- Closes a humanoid's head from behind, and comes off for service.
- Datum: the head's pitch axis; y to the back, z up.
- Front shell: ends in a flat seam at y −20. The seam starts at z 17. Its outside there is about 72 mm to each side, 80 at z 45, 83 at z 86, 80 at z 126, 69 at z 153 and 48 at z 173, and it closes near z 185. The surfaces should run on smoothly.
- M3 inserts in that seam, facing back: x ±53, z 158 and x ±70, z 50.
- Neck: a sleeve 63 mm across lies along the axis. With its drive and the head's arm it keeps within 57 mm to each side. Behind y 0, keep everything below z 32 free for it and for the leads; the head nods 30° each way.
- Stay in front of y 60.
- No load but handling; in plain view, so its looks count.
- 60 wanted a year.

The seam, the four inserts and the neck are given; the curve between them is free. It continues the front's section and closes 72 mm behind the seam, at y 52. A double-curved shell at 60 a year doesn't repay a mould, so it is powder printed in PA12, with a 2.5 mm wall, and painted.

Screws must reach the seam from behind, through the depth of the shell. Each runs down a boss 11 mm across with a 6.2 mm bore that opens in the outer skin. The head seats 4 mm from the seam, so a short M3 × 8 is enough and it clamps solid plastic. A 4 mm rib ties each boss to the side wall near the seam.

The lower edge starts at z 17 at the seam, out at the sides where the sleeve doesn't reach. It rises to about z 38 behind the axis and 42 at the back, which leaves the neck free.

CAD program (CadQuery, mm):

```python
"""Head back."""

import math
import cadquery as cq

HEIGHT = 1650
NECK_Z = 1403
CLEARANCE = {2: 2.4, 2.5: 2.9, 3: 3.4, 4: 4.5, 5: 5.5, 6: 6.6, 8: 9}
COUNTERBORE = {2.5: 5, 3: 6.2, 4: 8, 5: 9.5}
NECK_REACH = 59
HEAD_Z = NECK_Z + NECK_REACH
HEAD_ROWS = ((-39, 14, -96, -70), (-34, 31, -111, -49), (-18, 55, -123, -16), (8, 72, -129, 22), (45, 81, -131, 44), (86, 84, -132, 52),
             (126, 81, -127, 48), (153, 70, -115, 36), (173, 50, -94, 14), (184, 26, -68, -12), (HEIGHT - HEAD_Z, 6, -46, -34))  # z, half width, front, back
HEAD_WALL, HEAD_SEAM, HEAD_FULL = 2.5, -20, 2.5
THROAT = ((-66, -60), (-66, -16, 16), (-30, 2, 20), (-6, 38, 20), (70, 44), (70, -60))
HEAD_BOSSES = ((53, 158), (70, 50))

SCREW_Y = HEAD_SEAM + 4
SEAM_SCREWS = [(z, s * x) for x, z in HEAD_BOSSES for s in (1, -1)]  # on the ZX plane


def sin(degrees):
    return math.sin(math.radians(degrees))


def cos(degrees):
    return math.cos(math.radians(degrees))


def skull(wall=0):
    """A loft through even steps of the head's rows, wall inside the skin."""
    steps = [math.hypot(b[0] - a[0], b[1] - a[1]) for a, b in zip(HEAD_ROWS, HEAD_ROWS[1:])]
    rates = [[(v - u) / h for u, v in zip(a, b)] for a, b, h in zip(HEAD_ROWS, HEAD_ROWS[1:], steps)]
    slopes = [rates[0], *([2 * p * q / (p + q) if p * q > 0 else 0 for p, q in zip(a, b)] for a, b in zip(rates, rates[1:])), rates[-1]]
    rim = [(cos(a), sin(a)) for a in range(90, 450, 15)]
    full = [(abs(u) ** HEAD_FULL + abs(v) ** HEAD_FULL) ** (-1 / HEAD_FULL) for u, v in rim]
    sections, count = [], 22
    for i in range(count):
        s, k = i * sum(steps) / (count - 1), 0
        while k < len(steps) - 1 and s > steps[k]:
            s, k = s - steps[k], k + 1
        t, h = s / steps[k], steps[k]
        z, half, y0, y1 = [(1 + 2 * t) * (1 - t) ** 2 * a + t * (1 - t) ** 2 * h * p + t * t * (3 - 2 * t) * b + t * t * (t - 1) * h * q
                           for a, b, p, q in zip(HEAD_ROWS[k], HEAD_ROWS[k + 1], slopes[k], slopes[k + 1])]
        out = cq.Vector(*[(1 - t) * p + t * q for p, q in zip(slopes[k][:2], slopes[k + 1][:2])]).normalized() * wall
        points = [cq.Vector(u * f * (half - out.x), (y0 + y1) / 2 + v * f * ((y1 - y0) / 2 - out.x), z + out.y) for (u, v), f in zip(rim, full)]
        edge = cq.Edge.makeSpline(points, periodic=True, parameters=list(range(len(points) + 1)))
        sections.append(cq.Wire.assembleEdges([edge]))
    return cq.Workplane(obj=cq.Solid.makeLoft(sections))


def make_throat():
    throat = cq.Workplane("YZ", origin=(-100, 0, 0)).polyline([c[:2] for c in THROAT]).close().extrude(200)
    for y, z, radius in THROAT[1:4]:
        throat = throat.edges(cq.selectors.NearestToPointSelector((0, y, z))).fillet(radius)
    return throat


def make_room():
    """The hollow of the head, around the screw bosses and their ribs."""
    bosses = cq.Workplane("ZX", origin=(0, SCREW_Y - 16, 0)).pushPoints(SEAM_SCREWS).circle(11 / 2).extrude(96)
    room = skull(HEAD_WALL).cut(bosses)
    for z, x in SEAM_SCREWS:
        rib = cq.Workplane().box(100 - abs(x), 22, 4).translate((math.copysign((100 + abs(x)) / 2, x), SCREW_Y - 5, z))
        room = room.cut(rib)
    return room


def make_head_back():
    front = cq.Workplane(origin=(0, -150, -100)).box(200, HEAD_SEAM + 150, 300, centered=(True, False, False))
    back = skull().cut(make_room()).cut(make_throat()).cut(front)
    return (
        back.copyWorkplane(cq.Workplane("ZX", origin=(0, SCREW_Y + 80, 0)))
        .pushPoints(SEAM_SCREWS)
        .cboreHole(CLEARANCE[3], COUNTERBORE[3], 80, 84.2)
    )


result = make_head_back()
```
